Cooling air for a 240 kW outdoor charger, about 2600 m³/h, enters through one door and leaves through the other, and each door needs a panel that lets it pass through at least 0.1 m² while keeping rain out to IP54. The panel lies against the inner face of the door's 2 mm skin, behind an opening 512 mm wide and 648 mm high; measured from the opening's centre, a box for filter or fans, 536 mm wide and 704 mm high over its feet, is held to the panel by four M5 studs at ±120 mm across and ±342 mm up, and a door stiffener stands 283 mm to one side. At 500 chargers a year, 1000 panels are needed, which doesn't pay for a press die of this size.

Rain and air have to be separated over a large field without a large die. A turret punch can form louvres row by row with a small tool, so the panel is 1.5 mm galvanised sheet with 38 hoods, all open downward.

Each hood is 508 mm long, 14 mm wide and 9 mm high. Its mouth measures about 497 x 7.5 mm, but the air is narrowest between the slot's lower edge and the sloping hood: 7.5 x 14 / √(14² + 9²) = 6.3 mm. So the field has 38 x 497 x 6.3 = 0.12 m² open, and 0.72 m³/s passes at about 6 m/s. The 17 mm pitch leaves 3 mm of flat sheet between hoods. The whole field, 508 x 643 mm, fits through the door's opening with 2 mm at each end and 2.5 mm above and below.

The outline is 540 x 704 mm. Its rim laps the skin by 14 mm at the sides, where it can be welded watertight all round, and by 28 mm at top and bottom, which makes room for the four 5 mm stud holes outside the opening.

The model, in CadQuery:

```python
"""Louvre panel. Hoods open downward; z = 0 is the inner face. Its rim laps the door's opening all round."""

import cadquery as cq

THIN = 1.5
LOUVRE_COUNT = 38
LOUVRE_PITCH = 17
LOUVRE_L, LOUVRE_W, LOUVRE_H = 508, 14, 9
LOUVRE_ROWS = [(k - (LOUVRE_COUNT - 1) / 2) * LOUVRE_PITCH for k in range(LOUVRE_COUNT)]
VENT_W = 536
VENT_H = 656
VENT_FOOT = 24
LOUVRE_PANEL = (VENT_W + 4, VENT_H + 2 * VENT_FOOT)
BOX_STUDS = [(x, y) for x in (-120, 120) for y in (-342, 342)]


l, w, h = LOUVRE_L / 2, LOUVRE_W / 2, LOUVRE_H
hood = (
    cq.Workplane("YZ")
    .polyline([(-w, 0), (w, 0), (-w, h)])
    .close()
    .extrude(l, both=True)
    .intersect(
        cq.Workplane("XZ")
        .polyline([(-l, 0), (l, 0), (l - h, h), (h - l, h)])
        .close()
        .extrude(w, both=True)
    )
)
forms = (
    cq.Workplane("XY")
    .pushPoints([(0, y) for y in LOUVRE_ROWS])
    .eachpoint(lambda loc: hood.val().moved(loc))
)
panel = (
    cq.Workplane("XY")
    .rect(*LOUVRE_PANEL)
    .pushPoints(BOX_STUDS)
    .circle(5 / 2)
    .extrude(THIN)
    .union(forms.translate((0, 0, THIN)))
    .cut(forms)
)

result = panel
```
